Each robot cleaner has two of these rotating brush hubs, so we need 40,000 a year. The hub carries bristles that sweep dirt from walls toward the middle, at 150 rpm.

It snaps onto an upright shaft with a 4.5 mm square. The shaft's shoulder is 11.5 above the floor and its barb 4.6. Owners pull it off by hand.

The bristles are bought nylon bundles, 2.4 thick and 50 long, each with a fused knob 3.2 across and 1 long at its root. Their tips must sweep a radius of 72, lying on the floor.

The hub turns in a round recess of 28, whose ceiling is at least 12.2 above the floor. At radius 15.1 the recess's rim comes down to 9.6. The drive stalls at 0.15 N m, and chair legs and cables will catch the bristles.

Catching on things is normal here, so the hub is hard polyurethane, which bends and springs back. It is injection moulded round the bundles, and their knobs lock them in without glue.

A 50 mm bundle that sweeps to 72 has its knob 22 from the axis. Three arms at 120 degrees enclose the bundles out to 30, with at least 1 mm of plastic round them. The arms dip 9 degrees. That takes them under the recess's rim with about 0.7 to spare, and brings the bristles down to the floor.

If one arm tip takes the whole stall torque, it feels 0.15 / 0.03 = 5 N. That gives about 7 MPa where the arm leaves the hub.

The hub is 25 across, 1.5 clear of the recess, and exactly fills the 6.9 between shoulder and barb. It is hollowed from above between three ribs, to avoid a thick lump.

The model, in CadQuery:

```python
"""Side brush. Hub and arms in hard polyurethane, moulded round the tufts' knobs."""

from math import radians, tan
import cadquery as cq

BRUSH_RECESS_D = 28
BRUSH_ARM = 30
TUFT_D = 2.4
TUFT_R = 22
TUFT_Z = 5.2
TUFT_DIP = 9
BRUSH_SQUARE = 4.5


def turned(profile):
    """A profile of (radius, height) revolved about an upright axis."""
    return cq.Workplane("XZ").polyline(profile).close().revolve(360, (0, 0), (0, 1))


BRUSH_ARMS = (0, 120, 240)
BRUSH_HUB_Z, BRUSH_HUB_R = (4.6, 11.5), BRUSH_RECESS_D / 2 - 1.5
BRUSH_CREST_Z = TUFT_Z + (TUFT_R - BRUSH_HUB_R) * tan(radians(TUFT_DIP))


def at_tuft(body, angle):
    """An upright body laid along the tuft of the arm at this angle."""
    return (
        body.rotate((0, 0, 0), (0, 1, 0), 90 + TUFT_DIP)
        .translate((TUFT_R, 0, TUFT_Z))
        .rotate((0, 0, 0), (0, 0, 1), angle)
    )


def tuft_root(reach):
    """A bundle of filaments whose end is melted into a knob."""
    return turned([(0, 0), (TUFT_D / 2 + 0.4, 0), (TUFT_D / 2 + 0.4, 1), (TUFT_D / 2, 1), (TUFT_D / 2, reach), (0, reach)])


tufted = True

low, high = BRUSH_HUB_Z

# Hub, widest at the crest and drafted 6 degrees both ways
hub = turned([
    (0, low),
    (BRUSH_HUB_R - (BRUSH_CREST_Z - low) * tan(radians(6)), low),
    (BRUSH_HUB_R, BRUSH_CREST_Z),
    (BRUSH_HUB_R - (high - BRUSH_CREST_Z) * tan(radians(6)), high),
    (0, high),
])

# Arms
arm = turned([(0, -12), (2.5, -12), (2.7, 0), (2.2, BRUSH_ARM - TUFT_R), (0, BRUSH_ARM - TUFT_R)])
for a in BRUSH_ARMS:
    hub = hub.union(at_tuft(arm, a))

# Ring pocket, drafted 2 degrees and crossed by a rib at each arm
floor = low + 2.5
lean = (high - floor) * tan(radians(2))
ring_r = BRUSH_HUB_R - 2.8
pockets = turned([(5, high), (ring_r, high), (ring_r - lean, floor), (5 + lean, floor)])
rib = (
    cq.Workplane("YZ")
    .polyline([(-1, high), (1, high), (1 + lean, floor), (-1 - lean, floor)])
    .close()
    .extrude(BRUSH_HUB_R)
)
for a in BRUSH_ARMS:
    pockets = pockets.cut(rib.rotate((0, 0, 0), (0, 0, 1), a))
hub = hub.cut(pockets)

# Square for the shaft
hub = hub.cut(
    cq.Workplane("XY").workplane(offset=low).rect(BRUSH_SQUARE, BRUSH_SQUARE).extrude(high - low)
)

if tufted:
    for a in BRUSH_ARMS:
        hub = hub.cut(at_tuft(tuft_root(12), a))

result = hub
```
